Keep walls and people off the two left propellers of a quadcopter with one part. Coordinates are in mm from the middle of the four motors at floor level; x points left, y to the rear.

- Rotor axes (62.5, ±46). Blades reach 37.5 mm radius between z = 24.5 and 30.5.
- Arms lie at z = 3.5 to 8.5 and end in pads of 10 mm radius on those axes. At x = 52 the rear arm spans y = 38.1 to 48.5 and the front arm y = -53.2 to -31.9.
- The receiver's antenna crosses at y = -70.2 and ends at x = 74.5. Its underside lies at z = 5.45.
- Four M2 screws per motor come from below on a 12 mm circle, first at -28° (rear) and 14° (front) from +x. Their 1.3 mm heads bear on a 1 mm four-lobed plate: lobes of 2.3 mm radius, waist 4.2 mm. Nothing may project below the floor.
- Load: 20 N inward at (106, 46, 29), without touching the blades.
- Stay within x = 120 and y = ±105.
- 300 a year.

The 20 N push acts high above the arms, so stiffness matters most. PA12 keeps the hoops off the blades where a softer elastomer would fold. Powder printing makes the arches and seats in one piece without a tool.

A straight spine joins two round bosses under the motors, and one spoke runs outward from each. Both are 4.5 mm wide and 5.4 mm deep. At that depth the spine passes 0.05 mm under the antenna, which may rest on it. One spoke alone would see 20 × 26.3 / 20.7 = 25 MPa. Gusseted posts carry two half hoops, 3 mm thick and 31 mm high. They leave 3.1 mm at the blade tips, and arched openings save weight. Toward the spine the hoops slope down, and in the middle they meet in a fold. They fend off only what comes from outboard: from above, from inboard and through the 26 mm high arches a hand still reaches the blades. So this part alone does not keep people safe. That takes a cage all round each propeller, with gaps too narrow for a finger and a separate lid that comes off to fit the propeller. Until then, fly clear of people. Before reaching in, disarm at the radio, let the blades stop, and only then unplug the battery: its plug lies between the rear propellers.

Each boss cups its arm with 0.3 mm play. A 2.3 mm recess below takes plate and screw heads flush, which leaves 1.2 mm of PA12 clamped under the arm.

The part in build123d (millimetres):

```python
"""Left guard."""

from functools import cache
from math import cos, hypot, radians, sin, tan
from build123d import *

GUARD_T = 3.5
ARM_T = 5
MOTOR_X, MOTOR_Y = 62.5, 46
MOTOR_PCD = 12  # standard motor foot: four M2 on a 12 mm circle
FOOT_TURN = {-1: 14, 1: -28}  # of the front and the rear foot on the +x side, so that the leads follow the arm
PRINT_PLAY = 0.3
M2_PRINTED = 2.4
BOTTOM_OUTLINE = [(0, -56, 4), (12, -60, 3), (15, -64, 2), (20.5, -64, 2.5), (20.5, -49.5, 2), (16.5, -47, 2), (16.5, -23, 1.5), (20.5, -22, 2), (20.5, -1.8, 2),
                  (16.5, -1.8, 1.5), (16.5, 17.5, 1.5), (20.5, 17.5, 2), (20.5, 39, 3), (6.5, 39, 3), (0, 36, 4)]
MOTOR_PAD_R = 10
REAR_SWEEP, REAR_TIP, REAR_BACK, REAR_KNEE = 17.2, 22, 39, 22
BAR_SWEEP, BAR_FRONT, BAR_BACK, BAR_KNEE, BAR_TIP = 14.5, -60.2, -49.3, 23, -42.8
BRACE_SWEEP, BRACE_BACK, BRACE_FRONT, BRACE_KNEE, BRACE_CROTCH = 29, -7.7, -18.8, 8.3, 7.6
LOBE_R = 2.3
LOBE_WAIST = 4.2
SPINE_X, SPINE_W, SPINE_H, SPINE_EDGE = 64.4, 4.5, 5.4, 0.6  # the spokes have the spine's section
BOSS_R, COLLAR_TOP, RAMP_END, RECESS = 12, 8, 17, 2.3
HOOP_IN, HOOP_OUT, HOOP_TOP, FOLD_TOP, FOLD_X, FOLD_IN = 40.6, 43.6, 31, 19, 58.4, 61.2
END_SLOPE_X, MID_SLOPE_X = (62, 72.5), (73.5, 84.8)  # where the hoop's top climbs from the end post and from the fold
END_ARCH = [(7.3, 11), (10, 20), (17, 24.5), (30, 26.2), (45, 26.3), (61, 26), (71, 24.3), (76.5, 21), (79, 14)]  # degrees from the spoke, height
MID_ARCH = [(7.3, 11), (10, 20), (17, 24.5), (28, 26.2), (40, 26.2), (49, 25), (55, 23), (64, 18.8), (73, 12.7), (78, 5)]
GUSSET_L, GUSSET_H, POST_HALF = 10.5, 10, 5
UP = (Align.CENTER, Align.CENTER, Align.MIN)
SIDES = (-1, 1)


def polar(r, angle):
    return r * cos(radians(angle)), r * sin(radians(angle))


def rounded(corners):
    """A face through corners (x, y) or (x, y, radius)."""
    face = Face(Wire.make_polygon([c[:2] for c in corners]))
    face = face if face.normal_at().Z > 0 else -face
    for x, y, r in (c for c in corners if len(c) > 2 and c[2]):
        face = face.fillet_2d(r, [face.vertices().sort_by_distance((x, y, 0))[0]])
    return face


def symmetric(half):
    """A face from the corners of its +x half; a point on the centre line without a radius lies on a straight edge."""
    half = [c for c in half if c[0] or c[2]]
    return rounded(half + [(-x, y, r) for x, y, r in reversed(half) if x])


def corners_near(sketch, points, reach):
    return [v for v in sketch.vertices() if any(abs(hypot(v.X - x, v.Y - y) - reach) < 0.01 for x, y in points)]


def prism(corners, plane, low, high):
    """The outline drawn on a plane, from low to high along its normal."""
    return Solid.extrude(plane.offset(low) * rounded(corners), plane.z_dir * (high - low))


def foot_holes(side, end):
    return [(side * (MOTOR_X + x), end * MOTOR_Y + y) for x, y in (polar(MOTOR_PCD / 2, FOOT_TURN[end] + 90 * k) for k in range(4))]


def along(x0, y0, sweep, x):
    return y0 + (x - x0) * tan(radians(sweep))


@cache
def arm_outline(end):
    """The rear chevron (end 1), or the front crossbar with its braces (end -1)."""
    pads = [(a * MOTOR_X, end * MOTOR_Y) for a in SIDES]
    if end > 0:
        half = [(0, REAR_TIP, 6), (MOTOR_X, along(0, REAR_TIP, REAR_SWEEP, MOTOR_X), 0), (MOTOR_X, along(REAR_KNEE, REAR_BACK, REAR_SWEEP, MOTOR_X), 0), (REAR_KNEE, REAR_BACK, 10),
                *BOTTOM_OUTLINE[-2:]]
    else:
        half = [*BOTTOM_OUTLINE[:1], (13, BAR_FRONT, 6), (BAR_KNEE + 2, BAR_FRONT, 10), (MOTOR_X, along(BAR_KNEE + 2, BAR_FRONT, BAR_SWEEP, MOTOR_X), 0),
                (MOTOR_X, along(BRACE_KNEE, BRACE_BACK, -BRACE_SWEEP, MOTOR_X), 0), (BRACE_KNEE, BRACE_BACK, 5), (0, BRACE_BACK, 0)]
        rise, fall = tan(radians(BAR_SWEEP)), tan(radians(BRACE_SWEEP))
        apex = (BRACE_FRONT - BAR_BACK + BRACE_CROTCH * fall + BAR_KNEE * rise) / (rise + fall)
        window = [(0, BAR_TIP, 6), (BAR_KNEE, BAR_BACK, 10), (apex, along(BAR_KNEE, BAR_BACK, BAR_SWEEP, apex), 1.1), (BRACE_CROTCH, BRACE_FRONT, 5), (0, BRACE_FRONT, 0)]
    with BuildSketch() as outline:
        add(symmetric(half))
        with Locations(*pads):
            Circle(MOTOR_PAD_R)
        fillet([v for v in corners_near(outline, pads, MOTOR_PAD_R) if abs(v.X) < MOTOR_X], 4)
        if end < 0:
            add(symmetric(window), mode=Mode.SUBTRACT)
    return outline.sketch


def star(more=0):
    """The four-lobed outline of a motor plate, grown by more."""
    with BuildSketch() as outline:
        Circle(LOBE_WAIST + more)
        with PolarLocations(MOTOR_PCD / 2, 4):
            Circle(LOBE_R + more)
        fillet(corners_near(outline, [(0, 0)], LOBE_WAIST + more), 1.6 - more)
    return outline.sketch


def arch(points, sign):
    """The opening under a quarter of the hoop, with walls that point at the rotor's axis."""
    faces = []
    for reach in (25, 50):
        plane = Plane((*polar(reach, sign * 45), 0), x_dir=(*polar(1, sign * 135), 0), z_dir=(*polar(sign, sign * 45), 0))
        curve = [(reach * tan(radians(a - 45)), z) for a, z in points]
        feet = Wire.make_polygon([curve[-1], (curve[-1][0], -1), (curve[0][0], -1), curve[0]], close=False)
        faces.append(plane * Wire([Edge.make_spline(curve), *feet.edges()]))
    return Solid.make_loft(faces, ruled=True)


def gusset(x, y, heading):
    """A hollow-curved rib that leans on the post at x, y and runs out toward heading; it is as wide as the flare under it."""
    with BuildSketch() as side:
        with BuildLine():
            Polyline((GUSSET_L, SPINE_H), (GUSSET_L, 1), (-2, 1), (-2, SPINE_H + GUSSET_H), (0, SPINE_H + GUSSET_H))
            ThreePointArc((0, SPINE_H + GUSSET_H), (0.38 * GUSSET_L, SPINE_H + 0.38 * GUSSET_H), (GUSSET_L, SPINE_H))
        make_face()
    plane = Plane((x, y, 0), x_dir=(*polar(1, heading), 0), z_dir=(*polar(1, heading - 90), 0))
    return Solid.extrude(plane.offset(-2 * POST_HALF) * side.face(), plane.z_dir * 4 * POST_HALF)


@cache
def guard_half():
    """The rear half of the left guard, without its motor seat."""
    centre, inner, outer, half = Pos(MOTOR_X, MOTOR_Y), SPINE_X - SPINE_W / 2, SPINE_X + SPINE_W / 2, SPINE_W / 2
    with BuildPart() as hoop:
        section = rounded([(HOOP_IN, 0), (HOOP_OUT, 0), (HOOP_OUT, HOOP_TOP, 1), (HOOP_IN, HOOP_TOP, 1)])
        add(Solid.revolve(Rot(0, 0, -90) * (Plane.XZ * section), 185, Axis.Z))
        add(prism([(-10, 0), (inner - MOTOR_X, 0), (inner - MOTOR_X, 50), (-10, 50)], Plane.XY, 0, HOOP_TOP), mode=Mode.SUBTRACT)
        add([arch(END_ARCH, 1), arch(MID_ARCH, -1)], mode=Mode.SUBTRACT)
        for (low, high), y0, y1 in ((END_SLOPE_X, -50, 0), (MID_SLOPE_X, 0, 50)):
            over = (high - low) / (HOOP_TOP - FOLD_TOP)
            add(prism([(-5, FOLD_TOP), (low - MOTOR_X, FOLD_TOP, 4), (high + over - MOTOR_X, HOOP_TOP + 1), (-5, HOOP_TOP + 1)], Plane.XZ, y0, y1), mode=Mode.SUBTRACT)
    gap, fold, end = MOTOR_Y - HOOP_OUT, MOTOR_Y - HOOP_IN, MOTOR_Y + HOOP_IN
    with BuildSketch() as plan:
        add(rounded([(inner, 0), (outer, 0), (outer, fold - 1), (outer + 2, fold - 1), (outer + 2, fold + 0.5), (outer, fold + 3, 3), (outer, end - 5, 4), (outer + 4, end - 1), (outer + 4, end + 0.5),
                     (outer, end + 1.5), (inner, end + 1.5)]))
        with Locations(centre):
            Circle(BOSS_R)
            add(rounded([(0, -half), (HOOP_IN - 5.5, -half, 4), (HOOP_IN - 1.5, -POST_HALF, 1.5), (HOOP_IN + 1, -POST_HALF), (HOOP_IN + 1, POST_HALF), (HOOP_IN - 1.5, POST_HALF, 1.5), (HOOP_IN - 5.5, half, 4), (0, half)]))
        fillet([v for v in corners_near(plan, [(MOTOR_X, MOTOR_Y)], BOSS_R) if v.X > MOTOR_X - 1], 3)
    flare = Solid.extrude(plan.face(), (0, 0, HOOP_TOP))
    with BuildPart() as part:
        extrude(plan.sketch, SPINE_H)
        chamfer([e for e in part.edges().group_by(Axis.Z)[-1] if e.length > 0.1 and fold - 1 < e.center().Y < end - 1.1 and e.center().X < MOTOR_X + HOOP_IN + 0.9], SPINE_EDGE)
        add(centre * hoop.part)
        add(prism([(FOLD_X, 0), (FOLD_IN, 0), (FOLD_IN, gap, 1), (MOTOR_X, gap), (MOTOR_X, fold), (FOLD_X, fold, 3.8)], Plane.XY, 0, FOLD_TOP))
        add(prism([(FOLD_IN - 1, 0), (inner + 1, 0), (inner + 1, gap + 1), (FOLD_IN - 1, gap + 1)], Plane.XY, 0, SPINE_H))
        add([flare & gusset(*post) for post in ((MOTOR_X + HOOP_IN + 0.3, MOTOR_Y, 180), (SPINE_X, end + 0.3, -90), (SPINE_X, fold - 0.3, 90))])
    return part.part


def collar(end):
    """The rim that cups the end of an arm, with its ramps down to spine and spoke."""
    flat = SPINE_W / 2 - SPINE_EDGE
    with BuildPart() as part:
        with Locations((MOTOR_X, end * MOTOR_Y, GUARD_T)):
            Cone(BOSS_R, BOSS_R - 0.6, COLLAR_TOP - GUARD_T, align=UP)
        for x, heading in ((SPINE_X, 90), (SPINE_X, -90), (MOTOR_X, 0)):
            plane = Plane((x, end * MOTOR_Y, 0), x_dir=(*polar(1, heading), 0), z_dir=(*polar(1, heading - 90), 0))
            add(prism([(MOTOR_PAD_R - 2, SPINE_H), (RAMP_END, SPINE_H), (BOSS_R - 1.2, COLLAR_TOP), (MOTOR_PAD_R - 2, COLLAR_TOP)], plane, -flat, flat))
    return part.part


@cache
def make_left_guard():
    with BuildPart() as part:
        add([guard_half(), guard_half().mirror(Plane.XZ)])
        for end in SIDES:
            add(collar(end))
            seat = Face(arm_outline(end).face().outer_wire().offset_2d(PRINT_PLAY))
            add(Pos(0, 0, GUARD_T) * Solid.extrude(seat, (0, 0, ARM_T)), mode=Mode.SUBTRACT)
            extrude(Pos(MOTOR_X, end * MOTOR_Y) * Rot(0, 0, FOOT_TURN[end]) * star(PRINT_PLAY), RECESS, mode=Mode.SUBTRACT)
            with Locations(*foot_holes(1, end)):
                Hole(M2_PRINTED / 2)
    return part.part


result = make_left_guard()
```
